- A removable side cover over the lift of a pallet machine.
- Datum: middle of a row of three fixed pegs, at 0 and 572 mm either side. Each has a 7 mm shoulder, 2 mm long, under an 11 mm head.
- 1,274 mm higher, at the same three places, M5 screws with 11.8 mm heads stay in the frame.
- The cover lies on two rails. The lower one's top edge is at 12 mm, the upper one's bottom edge at 1,262 mm.
- Neighbours stand 684 mm to each side. At the machine's rear end there is a post instead, an 80 mm square tube flush with the rails. Its back is 680 mm from the datum, and the cover goes round it.
- A timber kerb runs 98 mm in front, up to 117 mm above the pegs, so no driver reaches the bottom edge.
- One person takes it off for service. Trucks pass outside; dry, dusty air.
- 80 a year.

Since the bottom cannot be unscrewed, the cover must lift off. Open forks 7.5 mm wide sit on the pegs, and keyholes hang on the screws. With the screws eased, the sheet rises 15 mm, the heads meet 13 mm holes, and it comes away.

It is 1.5 mm galvanised sheet, laser-cut, 1,364 mm wide and 1,290 mm high. At about 22 kg one person can still handle it, but the bare sheet gives nothing to lift or pull it by: it lies flat on the rails, with narrow gaps beside it. So it has two level bow handles, 40 mm deep, 250 mm either side of the middle and 750 mm above the pegs, each on two M6 screws in 6.6 mm holes 120 mm apart. The screws go in from behind, with large washers against the thin sheet. The handles sit above the centre of mass, so the cover hangs upright, and they end 58 mm short of the kerb. A flat sheet that size would flap, so both upright edges are folded 30 mm inward. The flanges run from 16 to 1,243 mm. That clears the lower rail by 4 mm and leaves 19 mm under the upper one, enough for the lift. The width leaves 2 mm to each neighbour, but with the pegs at their present places only 0.5 mm behind the rear post. An 80 mm tube alone may be 0.8 mm oversize, so the cover can jam there. The rails' designer is therefore asked to move the tapped holes for the rear covers' pegs and screws 2 mm further back, in both rails, which leaves 2.5 mm at the post and 4 mm in front. The cover keeps its shape, and one pattern still serves at both ends. Galvanised sheet needs no paint.

The model, in FreeCAD:

```python
"""Short lower cover."""

import FreeCAD as App
import Part
from FreeCAD import Vector
import math

STACK_PITCH = 1210  # front stack to rear stack
BAY = 1240  # to the rear wall, with one stack
REAR_ROOM = 140  # behind the rear wall
STACKS = 2
BACK = BAY + (STACKS - 1) * STACK_PITCH + REAR_ROOM
COVER_T = 1.5
PLATE_T = 10
RAIL = (40, 120, 4)
CLEAR = {5: 5.5, 6: 6.6, 8: 9, 10: 11, 12: 14}  # clearance holes
FRONT = -170
COLUMN_LIP = 30
RAIL_Z = (PLATE_T + RAIL[1] / 2, 1440)
COVER_SCREW = 5
SCREW_ROW = 48
COVER_FRONT, COVER_GAP, COVER_EDGE, COVER_INSET = FRONT + COLUMN_LIP + 2, 2, 8, 110
COVER_LIFT, KEYHOLE, PEG_SHOULDER, LOWER_FLANGE = 15, 13, (7, 2), 30
LOWER_COVER = (RAIL_Z[0] + SCREW_ROW, RAIL_Z[1] - SCREW_ROW)  # heights of the pegs and of the screws
GRIP_X, GRIP_Z, GRIP_PITCH, GRIP_SCREW = 250, 750, 120, 6  # two bow handles to lift the cover by, from the middle peg

# The last cover of a side is folded round the rear post.
COVER_WIDTH = (BACK + 2 * COVER_GAP - COVER_FRONT) / STACKS - COVER_GAP


def bent_line(points, radius):
    """Edges along the points, with the right-angled corners rounded."""
    edges = []
    start = points[0]
    for before, corner, after in zip(points, points[1:], points[2:]):
        a = (corner - before).normalize()
        b = (after - corner).normalize()
        first, last = corner - a * radius, corner + b * radius
        middle = corner + (b - a) * (radius * (1 - math.sqrt(0.5)))
        edges.append(Part.LineSegment(start, first).toShape())
        edges.append(Part.Arc(first, middle, last).toShape())
        start = last
    edges.append(Part.LineSegment(start, points[-1]).toShape())
    return edges


def folded_section(line, thickness, radius):
    """Section of a sheet whose outside follows the line, which turns right at each bend."""
    ways = [(b - a).normalize() for a, b in zip(line, line[1:])]
    inward = [Vector(w.y, -w.x, 0) for w in ways]
    mitres = [inward[0], *(a + b for a, b in zip(inward, inward[1:])), inward[-1]]
    inside = [p + m * thickness for p, m in zip(line, mitres)]
    edges = bent_line(line, radius + thickness)
    edges.append(Part.LineSegment(line[-1], inside[-1]).toShape())
    edges += bent_line(inside[::-1], radius)
    edges.append(Part.LineSegment(inside[0], line[0]).toShape())
    return Part.Face(Part.Wire(edges))


def cover_openings(places, rows, y, depth):
    """From the lower row. Forks sit on the pegs and keyholes hang on the screws, which stay in the frame:
    with them eased, a cover is lifted and comes off."""
    top = rows[1] - rows[0]
    low = top - COVER_LIFT
    fork = (PEG_SHOULDER[0] + 0.5) / 2
    slot = CLEAR[COVER_SCREW] / 2
    hole = KEYHOLE / 2
    neck = low + math.sqrt(hole**2 - slot**2)
    openings = []
    for x in places:
        a, b = Vector(x - fork, y, 0), Vector(x + fork, y, 0)
        c, d = Vector(x + fork, y, -2 * COVER_EDGE), Vector(x - fork, y, -2 * COVER_EDGE)
        openings.append([
            Part.Arc(a, Vector(x, y, fork), b).toShape(),
            Part.LineSegment(b, c).toShape(),
            Part.LineSegment(c, d).toShape(),
            Part.LineSegment(d, a).toShape(),
        ])
        a, b = Vector(x - slot, y, top), Vector(x + slot, y, top)
        c, d = Vector(x + slot, y, neck), Vector(x - slot, y, neck)
        openings.append([
            Part.Arc(a, Vector(x, y, top + slot), b).toShape(),
            Part.LineSegment(b, c).toShape(),
            Part.Arc(c, Vector(x, y, low - hole), d).toShape(),
            Part.LineSegment(d, a).toShape(),
        ])
    return [Part.Face(Part.Wire(edges)).extrude(Vector(0, depth, 0)) for edges in openings]


def flange_ends(rows):
    """The flanges lie between the rails, with room above for the lift."""
    clear = RAIL[1] / 2 - SCREW_ROW + 2 * COVER_GAP
    return clear, rows[1] - rows[0] - clear - COVER_LIFT


rows = LOWER_COVER
half = COVER_WIDTH / 2
cover_holes = [k * (half - COVER_INSET) for k in (-1, 0, 1)]
cover_line = [
    Vector(-half, -LOWER_FLANGE, 0),
    Vector(-half, 0, 0),
    Vector(half, 0, 0),
    Vector(half, -LOWER_FLANGE, 0),
]

(start, end), height = flange_ends(rows), rows[1] - rows[0] + 2 * COVER_EDGE
width = COVER_WIDTH - 4 * COVER_T
cover = Part.makeBox(width, COVER_T, height, Vector(-width / 2, -COVER_T, -COVER_EDGE))

section = folded_section(cover_line, COVER_T, COVER_T)
section.translate(Vector(0, 0, start))
cover = cover.fuse(section.extrude(Vector(0, 0, end - start))).removeSplitter()

cuts = cover_openings(cover_holes, rows, -2 * COVER_T, 4 * COVER_T)
for side in (-1, 1):
    for k in (-1, 1):
        place = Vector(side * GRIP_X + k * GRIP_PITCH / 2, -2 * COVER_T, GRIP_Z)
        cuts.append(Part.makeCylinder(CLEAR[GRIP_SCREW] / 2, 4 * COVER_T, place, Vector(0, 1, 0)))

result = cover.cut(cuts).removeSplitter()
Part.show(result)
```
